Design the removable pivot pin on which a leg joint swings in its channel. The datum is the end face of the joint body, with distances outward positive. The body has a 14 mm socket down to −18 mm, followed by an M8 thread to −33 mm. A sealed needle cup for a 14 mm shaft lies from 3.6 to 17.6 mm in the channel's wall; outside it the wall's bore is 20 mm wide, and ends at 21.6 mm. The pin goes in from outside, once the joint stands between the walls, and nothing should stand proud of the wall. It carries 1.95 kN at the cup's middle while it swings to and fro. A machine uses 24, and 240 are made a year.

Needles run directly on this pin, so its surface must be hard while its thread stays tough. That calls for 16MnCr5, turned, then case-hardened on the journal only. One ground diameter of 13.99 mm serves as journal and as seat in the socket, so a single grinding pass makes them concentric.

The load acts 10.6 mm outside the socket: 1,950 × 10.6 / 269 mm³ = 77 MPa in bending. The socket takes this moment, not the M8 thread, which only pulls the pin home. Tightening to 15 N m, with locking compound, presses its shoulder on the socket's floor with about 110 MPa.

The head is 19 mm wide and 3.5 mm high. It passes into the 20 mm bore, and ends 0.1 mm below the wall's face. A 6 mm hexagon socket in it takes the key. A slight taper, 1 mm long, helps the seat to find its socket.

The model, in build123d:

```python
"""Trunnion pin. The joint body's end face lies on z = 0, and z runs outward."""

import math
from build123d import *

LEAD_IN = 0.5  # chamfer of bores, spigots and shaft ends
SLIP = 0.02  # off the shaft, in a located fit
GRIND_RELIEF_W, GRIND_RELIEF_DEEP = 1, 0.3  # at ground shoulders
PITCH = {4: 0.7, 5: 0.8, 6: 1, 8: 1.25, 10: 1.5, 16: 2}  # ISO 261, coarse
KEY_DEEP = 4.5
TRUNNION_D, TRUNNION_L, TRUNNION_HEAD_D, TRUNNION_HEAD_H, TRUNNION_KEY = 14, 18, 19, 3.5, 6
TRUNNION_SUNK = 18
TRUNNION_TAPER_L = 1
TRUNNION_TAPER = 0.3
TRUNNION_THREAD = 8
TRUNNION_THREAD_L = 13
BELOW = (Align.CENTER, Align.CENTER, Align.MAX)


def sink(d, mouth):
    Cone(d / 2, mouth / 2, (mouth - d) / 2, align=BELOW, mode=Mode.SUBTRACT)


def hole(d, depth, lead=0):
    Cylinder(d / 2, depth, align=BELOW, mode=Mode.SUBTRACT)
    if lead:
        sink(d, d + 2 * lead)


def hex_socket(key, depth):
    with BuildSketch() as socket:
        RegularPolygon(key / 2, 6, major_radius=False)
    return Solid.extrude(socket.face(), (0, 0, -depth))


def key_drill(key, depth):
    """The hole that a socket is broached from."""
    return key + 0.1, depth + 0.5


def key_socket(key, depth):
    hole(*key_drill(key, depth))
    add(hex_socket(key, depth), mode=Mode.SUBTRACT)


def section(points):
    """Half section of a turned piece, from (diameter, z) points."""
    with BuildSketch(Plane.XZ) as half:
        Polygon(*[(d / 2, z) for d, z in points], align=None)
    return half.sketch


def relief(d, pitch):
    """Diameter and width of a thread's undercut (DIN 76)."""
    return d - 1.5 * pitch, 2 * pitch


def stud(d, pitch, z, length):
    """Outline of a thread from its shoulder at z to its tip, which is length further."""
    (neck, width), lead, sign = relief(d, pitch), 0.75 * pitch, math.copysign(1, length)
    return [(neck, z), (neck, z + sign * width), (d, z + sign * width), (d, z + length - sign * lead), (d - 2 * lead, z + length)]


def edge(d, z, sign, size=LEAD_IN):
    """A chamfered outer edge at z, from the face to the diameter, which runs on toward sign."""
    return [(d - 2 * size, z), (d, z + sign * size)]


def ground(d, z, length):
    """Outline of a ground seat from its shoulder at z, with the relief, to its chamfered end."""
    sign, neck = math.copysign(1, length), d - 2 * GRIND_RELIEF_DEEP
    return [(neck, z), (neck, z + sign * GRIND_RELIEF_W), (d, z + sign * GRIND_RELIEF_W), *edge(d, z + length, -sign)[::-1]]


def head_outline(d, z, height):
    return [(0, z + height), *edge(d, z + height, -1), (d, z)]


TRUNNION_TIP = -TRUNNION_SUNK - TRUNNION_THREAD_L


def trunnion_outline():
    """From the head to the tip: one ground diameter, as journal and in the socket, then the thread."""
    d = TRUNNION_D - SLIP / 2
    return [*ground(d, TRUNNION_L, -TRUNNION_L)[:-2], (d, TRUNNION_TAPER_L - TRUNNION_SUNK), (d - 2 * TRUNNION_TAPER, -TRUNNION_SUNK),
            *stud(TRUNNION_THREAD, PITCH[TRUNNION_THREAD], -TRUNNION_SUNK, -TRUNNION_THREAD_L)]


with BuildPart() as pin:
    revolve(section([*head_outline(TRUNNION_HEAD_D, TRUNNION_L, TRUNNION_HEAD_H), *trunnion_outline(), (0, TRUNNION_TIP)]), Axis.Z)
    with Locations((0, 0, TRUNNION_L + TRUNNION_HEAD_H)):
        key_socket(TRUNNION_KEY, KEY_DEEP)

result = pin.part
```
